- Outer seal over a seam in a robot's wrist. It holds a thin slit plastic ring closed on its seats and keeps dust and splashes out.
- Yearly need: 200, four per robot.
- The plastic ring is 74.6 across, from z 0.8 to z 8.5, with z = 0 at the shoulder of a turning flange.
- That flange has a lip up to z 0.6, which turns and must not rub. At z 8.5 the housing's barrel begins, 77 across, but its side port stands out from z 9.5 and leaves no room for a band. On one of the four seams, at the forearm's end, nothing turns and the barrel is 75 across.
- Below z 0 lies the part that is screwed to the flange, 75 across and straight for at least 6.1. At z -3 the button head of an M3 screw, which locks the two against twisting, stands 1.25 out of it.
- For service the seal is pushed aside by hand, over the lip onto that 75 part, and waits there while a spanner works in the seam, which is open from z 2 to 6.5.
- It must press gently: the plastic ring slides on the flange at up to 180 degrees a second.
- Traces of grease and cleaning fluid.

The seal has to squeeze, but only lightly, or the joint drags. I cut it from NBR sleeve, which stands grease, and let stretch do the pressing.

Its bore is 73.9 for a seat of 74.6. That is 1% of stretch: enough to keep it in place and the slit ring shut. To wait on the 75 part below the flange it stretches by 1.5%, which a hand manages and NBR recovers from. Pushed down as far as that part is straight, it ends at z 1.4 and leaves the seam open. It rides over the locking screw's head there, which brings the stretch to 1.7%, and hides it: whoever parts or joins the arm at this seam has to turn that screw while the band is up over the seam.

The section is 2 mm thick, a flat band that rolls less easily than a round cord and covers the whole seam. It reaches from z 1 to 8.5, 7.5 wide. One end meets the housing's shoulder; the other stays 0.4 short of the turning lip. At the forearm's end the shoulder stands only 0.2 above the plastic ring, so there the band's grip has to keep it in place.

The piece has no other features, so sawing to length is the only step.

The model, in build123d:

```python
"""Small seam ring."""

from math import cos, radians, sin, tan
from types import SimpleNamespace
from build123d import *

WRIST_LINK = 94.65
BOARD_T = 1.6
PLATE_T = 1
STAR_T = 1.5
BRAKE_AT = 215
SOLENOID_PEGS = ((6, 5), (-6, -5))
FACING = (40, 30, 0.5)
BRAKE_PLATE_T = 1
BRAKE_SPACER_T = 2
SNAP_GROOVE_W = 1.3
SNAP_LAND = 2
SEAM_Z = 8.5
GEAR_Z = 8
SEAM_RING_Z = 1
SEAL_PLATE_T = 1
RING_NUT_H = 2
HEAD_SCREW_X = 11
HEAD_SCREW_Y = 9


def module(**sizes):
    """Sizes of one joint module. z runs from the seam to the cap and the side port points along +x."""
    s = SimpleNamespace(**sizes)
    s.spigot_r, s.bearing_seat = s.pilot_r - 0.06, s.bearing_r + 0.01  # H9/e9 and G6
    s.shoulder = GEAR_Z + s.gear_l
    s.floor = s.shoulder + 3 * s.m + 1
    s.seal_z = s.shoulder + s.relief
    s.stack_z = s.seal_z + SEAL_PLATE_T + 0.5 + s.winding
    s.stack_top = s.stack_z + s.stack
    s.wall_z = s.stack_top + s.winding + 1.5
    s.wall_top = s.wall_z + s.bearing_w
    s.cam_top, s.turns_r, s.lip_r = s.shoulder - 5, s.stator_r - s.stator_rim + 0.8, s.bearing_r - 1.5
    s.star_z, s.board_z = s.wall_top + 3.5, s.wall_top + 10
    s.board_top = s.board_z + BOARD_T
    s.disc_z, s.magnet_z, s.plate_z = s.board_top + 3, s.board_top + 7.4, s.board_top + s.standoffs[0]
    s.cap_seat = s.plate_z + PLATE_T + s.standoffs[1]
    s.pin_r, s.seal_plate_r = s.star_r + 2, s.stator_r + 2
    s.boss_z = s.wall_z - (SNAP_GROOVE_W + SNAP_LAND if s.snap_ring else 0)
    s.tail_z, s.flats_z = s.wall_top - 0.3 if s.lined else s.star_z, s.wall_top + BRAKE_SPACER_T - 0.5
    s.spring_z = s.star_z + STAR_T + (FACING[2] + BRAKE_PLATE_T if s.lined else 0)
    s.hub_z, s.shaft_end, s.hub_flats, s.hub_top = s.spring_z + s.friction_h, s.disc_z - 2, s.disc_z + 1, s.magnet_z - 0.9
    s.steady_z, s.nut_z = s.magnet_z - 0.5 - s.steady[2], s.magnet_z + 1
    s.tube_end = s.nut_z + RING_NUT_H + 0.2
    s.rim_plane = Plane((0, 0, s.rim_z - s.r * tan(radians(s.slant))), (cos(radians(s.slant)), 0, sin(radians(s.slant))), (-sin(radians(s.slant)), 0, cos(radians(s.slant))))
    s.port_frame = Plane((s.port, 0, s.centre), (0, 0, 1), (1, 0, 0)).location
    s.posts = [Rot(0, 0, a) * Pos(s.post_r, 0, 0) for a in s.post_angles]
    s.head = Rot(0, 0, s.head_angle) * Pos(s.disc_r, 0, 0)
    s.head_posts = [s.head * Pos(HEAD_SCREW_X, y, 0) for y in (-HEAD_SCREW_Y, HEAD_SCREW_Y)]
    s.solenoid = Rot(0, 0, BRAKE_AT) * Pos(s.pin_r, 0, 0)
    s.pegs = [s.solenoid * Pos(*peg) for peg in SOLENOID_PEGS]
    return s


SMALL = module(name="Small", r=38.5, wall=2.5, neck_r=36.5, centre=47, port=WRIST_LINK - 47, port_r=37.5, pilot_r=35.5, bolt_r=31, bolts=8, m=3, twist=12, rim_z=88, slant=17, top=103, top_r=33.5,
               gear_r=35, gear_l=23.5, ring_l=15, ring_bolt_r=31.5, gear_bolts=8, out_r=25, out_bolt_r=21.5, spline_r=18,
               stator_r=25, gap_r=17.5, rotor_r=13, stack=14, winding=4, stator_rim=1.6, lead_r=21.8, lead_pitch=1.3, lead_slot=7, relief=1,
               journal_r=8.5, bearing_r=13, bearing_w=5, cam_r=9.5, tail_r=7, shaft_bore=11, tube_r=5.25, tube_bore=7, seal=(22, 28), steady=(9, 14, 4.5), ring_nut=11,
               wave=(25.6, 21.4, 0.3), wave_h=1.4, snap_ring=False, friction=(23.7, 14.3, 0.4), lined=False, friction_h=0.55, slide_t=0.8, seam_t=2, stretch=0.35,
               star_r=21.5, disc_r=16, board_r=32.5, post_r=28.5, post_angles=(60, 180, 300), head_angle=120, reader_angle=180,
               ribs=(90, 150, 210, 270), standoffs=(15, 6), arch=19, rated=11, peak=28,
               plugs={"J1": (25.5, 250), "J2": (25.5, 276), "J3": (24.5, -32), "J4": (20.5, -2), "J5": (24.5, 30)}, bulk_r=24.5, bulk_angles=(80,))
UP = (Align.CENTER, Align.CENTER, Align.MIN)
CUT = Mode.SUBTRACT


def rod(d, z0, z1, mode=Mode.ADD):
    with Locations((0, 0, min(z0, z1))):
        Cylinder(d / 2, abs(z1 - z0), align=UP, mode=mode)


def bore(d, z0, z1):
    rod(d, z0, z1, CUT)


def ring(outer, inner, z0, z1):
    with BuildPart() as part:
        rod(outer, z0, z1)
        bore(inner, z0, z1)
    return part.part


s = SMALL

inside = s.neck_r + s.slide_t - s.stretch

result = ring(2 * (inside + s.seam_t), 2 * inside, SEAM_RING_Z, SEAM_Z)
```
